- Upright of a field robot that straddles a tea row; it joins the undercarriage to the cross beam.
- Datum: the middle of its lower end, which stands on a 6 mm foot plate.
- Two side beams, 80 mm wide and 60 mm high, meet its inner face, centred 30 and 462 mm up.
- A 50 mm square cross tube lies over its upper end, at 670 mm.
- Gussets hold it on both sides from 582 mm upward; the gap between them is 80 mm.
- Worst load: 660 N across the row, acting on the ground 330 mm below the datum, with 1,100 N of weight.
- All joints are permanent, except that the cross tube only rests on it. Outdoors, on wet soil.
- 30 a year.

The side push decides the section. It bends the leg most where the gussets begin: 660 N × (330 + 582) mm = 602 N m.

I take S235 box tube, 80 x 60 x 2.5. The 80 mm side lies across the row, where the bending is, and fills the gap between the gussets; it also matches the width of the side beams, so their welds run along full edges. The section modulus is about 15,200 mm³, which gives 40 MPa, far below the yield of 235 MPa. The weight adds only 1,100 N / 663 mm² = 1.7 MPa.

The 60 mm depth gives the 50 mm cross tube a full seat on the upper end.

A square saw cut at each end, 670 mm apart, is all the shaping. There are no holes, since the cross tube only rests on the leg and all other neighbours are welded on. The leg is powder coated after welding, together with its frame.

The model, in build123d:

```python
"""Leg."""

from build123d import *

TUBE_W = 80
TUBE_D = 60
TUBE_WALL = 2.5
TUBE_R = 4
FOOT_Z = 330
BEAM_BOTTOM = 1000
CUT = Mode.SUBTRACT


def span(size, middle=0):
    return middle - size / 2, middle + size / 2


def prism(plane, outline, start, end, radius=0, mode=Mode.ADD):
    """A polygon in the plane, extruded from start to end along its normal."""
    with BuildSketch(plane.offset(start), mode=Mode.PRIVATE) as sketch:
        with BuildLine():
            Polyline(*outline, close=True)
        make_face()
        if radius:
            fillet(sketch.vertices(), radius)
    extrude(sketch.sketch, amount=end - start, dir=plane.z_dir, mode=mode)


def slab(plane, xs, ys, start, end, radius=0, mode=Mode.ADD):
    """A rectangle with round corners, extruded."""
    prism(plane, [(xs[0], ys[0]), (xs[1], ys[0]), (xs[1], ys[1]), (xs[0], ys[1])], start, end, radius, mode)


def box_tube(plane, w, h, wall, radius, start, end):
    slab(plane, span(w), span(h), start, end, radius)
    slab(plane, span(w - 2 * wall), span(h - 2 * wall), start, end, radius - wall, CUT)


with BuildPart() as leg:
    box_tube(Plane.XY, TUBE_W, TUBE_D, TUBE_WALL, TUBE_R, 0, BEAM_BOTTOM - FOOT_Z)

result = leg.part
```
